A small toy motor turns at 7,000 rpm, stalls at 2.8 mN m, and has a knurled 2 mm shaft that ends 9.5 mm in front of its face; this pinion sits on the shaft and drives a PA6 wheel of 32 teeth, module 0.5 and profile shift -0.4, on an axis 10 mm away. The wheel's teeth lie from 5.6 to 7.9 mm in front of the motor's face, and a collar of 5.9 mm bore, open toward the wheel, surrounds the shaft. Yearly need: 100,000.

The 10 mm centre distance leaves 8 teeth, and the wheel's shift asks +0.4 here. That suits so small a pinion: it thickens the roots and leaves 0.6 mm of wall between root and bore, where an unshifted one would have 0.4. I shorten the tips to 5.2 mm across.

The load is light: 2.8 mN m on a 2 mm radius is 1.4 N. Acetal runs well on a nylon wheel and is moulded to size. The teeth are 4 mm long, so they cover the wheel's 2.2 mm with room for play along the shaft.

The bore is 1.96 mm, a press of 0.04 that stretches it by 2 %. How well it still grips after the plastic has relaxed has to be tested. A plain hub, 5.4 across and 1.6 long, carries the lead-in and the mould's gate, so neither touches a tooth.

The model, in CadQuery:

```python
"""Pinion. Its hub takes the gate and the lead-in, so that neither touches a tooth.
z = 0 is where the hub meets the teeth, 4.55 mm in front of the motor's face; the hub points to the motor, the teeth along +Z away from it."""

from math import acos, cos, pi, radians, sin, tan
import cadquery as cq

LEAD_IN = 0.3  # chamfer on bores and shaft ends
MODULE = 0.5
BACKLASH = 0.1
STAGES = [(8, 32, 0.4), (10, 30, 0.3), (10, 30, 0.3), (12, 36, 0.3)]  # pinion, wheel, profile shift
PIN_PRESS = 0.04
MOTOR_SHAFT_D = 2
PINION_L = 4
PINION_HUB_R = 2.7
PINION_HUB_L = 1.6


def gear_outline(teeth, shift):
    """Involute teeth of 20 degrees; a tooth lies on +x. Shifted pinions have their tips shortened."""
    pitch_r, pressure = MODULE * teeth / 2, radians(20)
    base, root = pitch_r * cos(pressure), pitch_r + MODULE * (shift - 1.25)
    tip = pitch_r + MODULE * (1 + shift - max(shift, 0) / 2)
    half = (MODULE * (pi / 2 + 2 * shift * tan(pressure)) - BACKLASH / 2) / (2 * pitch_r) + tan(pressure) - pressure
    start = max(base, root)
    flank = [(r, half - tan(acos(base / r)) + acos(base / r)) for r in (start, (start + tip) / 2, tip)]
    outline = cq.Workplane("XY")
    for k in range(teeth):
        def at(radius, angle):
            turned = angle + k * 2 * pi / teeth
            return (radius * cos(turned), radius * sin(turned))

        low, middle, high = [at(r, -a) for r, a in flank]
        foot = at(min(root, start), -flank[0][1])
        outline = outline.lineTo(*foot) if k else outline.moveTo(*foot)
        if root < base:
            outline = outline.lineTo(*low)
        outline = outline.threePointArc(middle, high)

        low, middle, high = [at(r, a) for r, a in flank]
        outline = outline.lineTo(*high).threePointArc(middle, low)
        if root < base:
            outline = outline.lineTo(*at(root, half))
    return outline.close()


pinion = (
    gear_outline(STAGES[0][0], STAGES[0][2])
    .extrude(PINION_L)
    .union(cq.Workplane("XY").circle(PINION_HUB_R).extrude(-PINION_HUB_L))
    .faces("<Z")
    .workplane(origin=(0, 0, 0))
    .hole(MOTOR_SHAFT_D - PIN_PRESS)
)
pinion = pinion.faces("<Z").edges(cq.selectors.RadiusNthSelector(0)).chamfer(LEAD_IN)

result = pinion
```
